A servo motor's cables plug into two box receptacles on a flat machined pad. Each needs a seal under its flange. Sizes are from the receptacle's axis.
- Flange: 38 mm square, corners cut to a 50.5 circle
- Screws: four M3 at the corners of a 29.4 mm square, in blind threads
- Opening in the pad: 30 mm across; the receptacle's barrel, 28.5 across, hangs in it
- The second receptacle stands 39 mm away, so a seal can be no wider than that.
- Water jets and dust (IP65), oil mist, about 90 °C
- The pad is milled; the flange is plated and flat.
- Make 3,000 a year.

Both faces are flat, so a flat gasket will do and the pad needs no groove. It is cut from 1 mm nitrile sheet on a steel-rule die. Nitrile stands the oil and is good to about 100 °C.

Squeezed by 0.2 mm, the sheet gives up a fifth of its thickness, which takes up small errors in both faces.

The 30 mm hole matches the opening, so no rubber hangs into the barrel's way. Under the flange the sealing land is 4 mm wide at the middle of each side and 4.2 mm between the opening and the 3.2 mm screw holes.

The outside is 38.8 mm square with 5 mm corners. It stands 0.4 mm past the flange on each side, so a gasket laid slightly off still covers the flange's sides; only the tips of its cut corners stand out, by 0.1 mm, far from the opening. Two side by side are laid 0.2 mm apart. Screwed down, each bulges by about 0.4 mm and they touch between the flanges, which does no harm.

CAD program (build123d, mm):

```python
"""Receptacle gasket."""

from build123d import *

WELL_D = 30
SOCKET_HOLES = 29.4
SOCKET_HOLE = 3.2
GASKET_SIZE = 38.8
GASKET_R = 5
GASKET_T = 1


def square_pattern(width, height):
    return [(i * width / 2, j * height / 2) for i, j in ((1, 1), (-1, 1), (-1, -1), (1, -1))]


SOCKET_POINTS = square_pattern(SOCKET_HOLES, SOCKET_HOLES)

with BuildPart() as gasket:
    with BuildSketch():
        RectangleRounded(GASKET_SIZE, GASKET_SIZE, GASKET_R)
        Circle(WELL_D / 2, mode=Mode.SUBTRACT)
        with Locations(SOCKET_POINTS):
            Circle(SOCKET_HOLE / 2, mode=Mode.SUBTRACT)
    extrude(amount=GASKET_T)

result = gasket.part
```
